A status light shows through the sloping back of a palm-sized drone. This part closes its slot and brings the light of lamps on a board about 13 mm below up to the skin, where it should read as one orange strip.

The canopy has a recess 27.3 mm long, 4.1 mm wide and 1.0 mm deep, with 1.5 mm corner radii. Through the middle of its floor runs a slot of 24.2 x 2.2 mm; the floor is 0.9 mm thick. Both are cut vertically, while the skin slopes 10.6° along the strip. The part goes in from outside, must lie about level with the skin and must not come loose in a crash. Yearly need: 200,000.

Light has to pass through the piece and knocks land on it, so it is moulded in orange polycarbonate, which is clear enough to tint and tough. The grade must be a diffusing one: the stem's end and the head's top are smooth and parallel, and through a clear tint each lamp would show as a dot instead of a strip.

The head is 27 x 3.8 mm and 1.0 mm thick, which fills the recess with 0.15 mm of play all round. Below it a stem of 24 x 2 mm goes down through the slot and ends 0.7 mm under the floor, where it gathers light from the lamps. The head overhangs the stem by 0.9 mm at each side and 1.5 mm at each end. That ledge takes the glue and stops the bar from being pushed in.

Head and stem follow the 10.6° slope, but their sides stand upright like the slot's, so the bar drops straight in. The mould parts round the head's lower edge and feeds it at one end. Truly vertical sides would drag along the mould as the bar comes out, so they have 1° of draft, upward on the head and downward on the stem from the ledge between them. That takes at most 0.02 mm off each side of the head and 0.04 mm off the stem's, so the head's play grows from 0.15 mm at the ledge to 0.17 mm at the skin.

The part in CadQuery (millimetres):

```python
"""Light bar, drawn in its place on the drone: the origin lies on the floor between the four rotors, the nose points to -y and z is up."""

import cadquery as cq

BAR_W, BAR_L, BAR_T, BAR_STEM_W, BAR_STEM_L = 3.8, 27, 1.0, 2, 24
BAR_PLANE = cq.Plane((0, 20.6, 35.1), xDir=(1, 0, 0)).rotated((-10.6, 0, 0))
DRAFT = 0.0175  # 1 degree, as mm of lean per mm of height


def upright(plane, width, length, radius, z0, z1):
    """A slanted bar with the given sizes at z0 above its plane, which narrows by the draft on its way up or down to z1."""
    lean = abs(z1 - z0) * DRAFT
    ends = [
        rounded(plane, width - 2 * k, length - 2 * k, radius - k).moved(cq.Location((0, 0, z)))
        for z, k in ((z0, 0), (z1, lean))
    ]
    return cq.Workplane(obj=cq.Solid.makeLoft(ends, True))


def rounded(plane, width, length, radius):
    outline = cq.Workplane(plane).rect(width, length).val()
    return outline.fillet2D(radius, outline.Vertices())


def make_light_bar():
    """The orange status light, with a stem that gathers the light of the lamps below."""
    bar = upright(BAR_PLANE, BAR_W, BAR_L, 1.4, -BAR_T, 0)
    stem = upright(BAR_PLANE, BAR_STEM_W, BAR_STEM_L, 0.5, -0.5, -BAR_T - 1.6)
    return bar.union(stem)


result = make_light_bar()
```
